Design the foot that joins a telescopic camera mast to its gear case and carries the lift screw's two bearings. We build 60 a year.

Heights are from the case's top face. The case has a 36.05 mm bore through its 8 mm roof and four 4.5 mm holes on a 45 mm circle, with screws from below. The mast tube is 60 mm outside and 54 inside. It starts at 6 mm up and has three 4.5 mm holes at 22 mm, 120 degrees apart.

The bearings are 10 × 26 × 8 mm. The lower one starts 4 mm below the datum, the upper one ends at 36 mm; a spacer keeps their inner rings apart. A rubber stop ring, 28 × 52 mm, lies on the foot's top at 36.

The screw pushes down with up to 600 N and can pull up with 100. A push on the mast puts about 400 N sideways on the foot.

Everything here shares one axis: case, tube, bearings and screw. That makes it a turned part, in 6061 for its weight and its threads.

A spigot of 35.95 mm, 4 long, centres it in the case. A 60 mm collar, 6 thick, carries the end of the tube, flush outside. Above it a 53.8 mm spigot fills the tube for 30 mm and takes the sideways force, so the screws don't locate the mast.

The bearings sit in 26 mm seats at the two ends, with a 23 mm bore between. Its shoulders face outward: the upper bearing rests on one when the screw pushes down, the lower one bears on the other when it pulls up. Neither needs a retaining ring.

Four M4 threads, 9 deep, come up from the case. Three more run in from the side for the tube and still leave metal outside the 23 mm bore.

CAD program (build123d, mm):

```python
"""Lift foot. z = 0 is the case's underside, 30 mm below its top face."""

import math
from build123d import *

MAST_D = 60
SPIGOT_D = 53.8
MAST_FOOT = 36
CASE_H = 30
FOOT_TOP = 66
FOOT_PCD = 45
FOOT_SCREW_Z = 52
SCREW_BEARING = (10, 26, 8)
PITCH = {2.5: 0.45, 3: 0.5, 4: 0.7, 5: 0.8, 6: 1, 10: 1.5}  # ISO 261
UP = (0, 0, 1)
DOWN = (0, 0, -1)
LEFT = (1, 0, 0)
REAR = (0, 1, 0)
HANGING = (Align.CENTER, Align.CENTER, Align.MAX)


def polar(r, angle):
    return r * math.cos(math.radians(angle)), r * math.sin(math.radians(angle))


def on(origin, z_dir=UP, x_dir=None):
    return Location(Plane(origin, x_dir=x_dir or (REAR if abs(Vector(z_dir).normalized().X) > 0.99 else Vector(LEFT) - Vector(z_dir).normalized() * Vector(z_dir).normalized().X),
                          z_dir=z_dir))


def circle_of(pcd, count, z, way=UP, start=0):
    return [on((*polar(pcd / 2, start + 360 * k / count), z), way) for k in range(count)]


def radial(r, z, angles):
    return [on((*polar(r, a), z), (*polar(1, a), 0), (*polar(1, a + 90), 0)) for a in angles]


def hole(d, depth):
    Cylinder(d / 2, depth, align=HANGING, mode=Mode.SUBTRACT)


def tapped(d, depth):
    """A blind thread, with the tap drill's run-out under it."""
    hole(d, depth)
    hole(d - PITCH[d], depth + 2 * PITCH[d])


def outline(points, plane=Plane.XY, inset=0):
    """A face through corners (u, v) or (u, v, radius), drawn in by inset."""
    corners = [Vector(*p[:2]) for p in points]
    if inset:
        hand = math.copysign(1, sum(a.cross(b).Z for a, b in zip(corners, corners[1:] + corners[:1])))
        inward = [Vector(UP).cross(b - a).normalized() * hand for a, b in zip(corners, corners[1:] + corners[:1])]
        corners = [c + (m + n) * (inset / (1 + m.dot(n))) for c, m, n in zip(corners, inward[-1:] + inward[:-1], inward)]
    face = Face(Wire.make_polygon(corners))
    for corner, p in zip(corners, points):
        if len(p) > 2 and p[2]:
            face = face.fillet_2d(p[2], [min(face.vertices(), key=lambda v: (Vector(v) - corner).length)])
    return plane.location * face


def chamfered(profile):
    """The corners (radius, z) of a turned section given as (diameter, z) or (diameter, z, chamfer)."""
    corners, out = [Vector(p[0] / 2, p[1]) for p in profile], []
    for before, here, after, p in zip(corners[-1:] + corners, corners, corners[1:] + corners[:1], profile):
        out += [here + (q - here).normalized() * p[2] for q in (before, after)] if len(p) > 2 else [here]
    return [(round(v.X, 4), round(v.Y, 4)) for v in out]


def turn(profile):
    revolve(outline(chamfered(profile), Plane.XZ), Axis.Z)


FOOT_BORE = SCREW_BEARING[1] - 0.01  # M7
LIFT_FOOT = [(FOOT_BORE, 26, 0.4), (35.95, 26, 0.5), (35.95, CASE_H), (MAST_D, CASE_H, 0.3), (MAST_D, MAST_FOOT, 0.3), (SPIGOT_D, MAST_FOOT), (SPIGOT_D, FOOT_TOP, 1),
             (FOOT_BORE, FOOT_TOP, 0.4), (FOOT_BORE, 58), (23, 58), (23, 34), (FOOT_BORE, 34)]
FOOT_ANGLES = (30, 150, 270)

with BuildPart() as foot:
    turn(LIFT_FOOT)
    with Locations(*circle_of(FOOT_PCD, 4, CASE_H, DOWN, 45)):
        tapped(4, 9)
    with Locations(*radial(SPIGOT_D / 2, FOOT_SCREW_Z, FOOT_ANGLES)):
        tapped(4, 9)

result = foot.part
```
